A gripper finger is bolted to its jaw with two M16 screws, and round each screw a sleeve locates the finger so that it goes back to the same place after a change. The sleeve sits in a 21 H7 bore 6 mm deep in the hardened jaw and enters a 21 mm bore 6.5 mm deep in the finger, with the screw passing through it. Two sleeves share a side load of 8 kN; fitters must be able to place and remove them by hand in a dry machining cell, and 900 are needed a year.

Half of 8 kN on a contact 20.98 mm wide and about 5.2 mm long is 37 MPa, so strength is easy. Wear and dents from repeated finger changes decide the material: stainless steel 420, hardened to 50 HRC, which also does without plating on a fitted diameter.

It is turned from bar, parted off, hardened and ground outside to 20.98 mm, 0.02 mm under its seat, for a fit by hand. At 12 mm long it fills the jaw's seat and stands 6 mm proud, 0.5 mm short of the finger's floor, so the finger clamps on the jaw and not on the sleeve. The 17 mm bore clears the M16 screw and leaves a 2 mm wall. All four edges have 0.5 mm chamfers to lead the sleeve in.

The model, in FreeCAD:

```python
"""Sleeve."""

import FreeCAD as App
import Part
from FreeCAD import Vector

EDGE = 0.5
SLEEVE_D = 21
SLEEVE_BORE = 17
SLEEVE_L = 12
SLEEVE_PLAY = 0.02  # it goes into its ground seat by hand

sleeve = Part.makeCylinder((SLEEVE_D - SLEEVE_PLAY) / 2, SLEEVE_L)
sleeve = sleeve.cut(Part.makeCylinder(SLEEVE_BORE / 2, SLEEVE_L + 2, Vector(0, 0, -1)))
sleeve = sleeve.makeChamfer(EDGE, [e for e in sleeve.Edges if isinstance(e.Curve, Part.Circle)])

result = sleeve
Part.show(result)
```
